- The grip of a carrying handle on a portable medical cabinet.
- Needed: 200 a year, two per cabinet.
- Datum: the middle of the grip.
- Posts: inner faces 142 mm either side of the datum. Each has a round recess 4 mm deep, bored to suit the grip; the post's head is 25 mm across.
- Fastening given by the posts: an M5 screw on the axis at each end, reaching 11.5 mm past the recess floor.
- Load: 220 N upward by one hand, worst at the middle.
- Bare hands, alcohol wiping. A gloved hand must close round it.

A tube would save weight but needs a threaded plug at each end. Solid round bar can be tapped directly, and at 20 mm diameter weighs only 0.25 kg, so I saw it from stock.

The length is 284 + 2 × 4 = 292 mm, filling both recesses. With 220 N in the middle of the 284 mm span, bending is 220 × 284/4 = 15,600 N mm. Divided by the bar's 785 mm³ that is 20 MPa, far below what 6061-T6 bears, and the bar sags 0.2 mm. Comfort, not strength, sets the diameter, and the post's head still has metal round it.

Each end has 14 mm of M5 thread, so the screw clamps the post before it reaches the bottom. Powder coating gives a surface that can be wiped. It adds 0.12 to 0.2 mm to the diameter, and the recesses, bored 20.2 mm, leave only 0.2 mm of play. So the last 4 mm at each end and the end faces are masked, and the threads plugged, before coating.

The part in build123d (millimetres):

```python
"""Handle bar."""

from build123d import *

RIGHT = (1, 0, 0)
BACK = (0, 1, 0)
SIDES = (-1, 1)
HIGH = (Align.CENTER, Align.CENTER, Align.MAX)
PITCH = {3: 0.5, 4: 0.7, 5: 0.8, 6: 1, 8: 1.25}


def seat(x, y, z, way):
    """The place of a screw, nut or plug that faces this way."""
    return Plane((x, y, z), x_dir=BACK if abs(way[0]) > 0.9 else Vector(RIGHT) - Vector(way) * way[0], z_dir=way).location


BAR_D = 20
BAR_L = 292
BAR_TAP = 14


def holes(seats, d, depth, start=0.0):
    """Holes that go in from these seats."""
    with Locations(*[s * Pos(0, 0, -start) for s in seats]):
        Cylinder(d / 2, depth, align=HIGH, mode=Mode.SUBTRACT)


def blind_holes(seats, thread, depth):
    """Tapped holes, with the tap drill's run-out and point."""
    core = thread - PITCH[thread]
    holes(seats, thread, depth)
    holes(seats, core, depth + 3 * PITCH[thread])
    with Locations(*[s * Pos(0, 0, -depth - 3 * PITCH[thread]) for s in seats]):
        Cone(0, core / 2, 0.3 * core, align=HIGH, mode=Mode.SUBTRACT)


with BuildPart() as bar:
    Cylinder(BAR_D / 2, BAR_L)
    blind_holes([seat(0, 0, s * BAR_L / 2, (0, 0, s)) for s in SIDES], 5, BAR_TAP)

result = bar.part
```
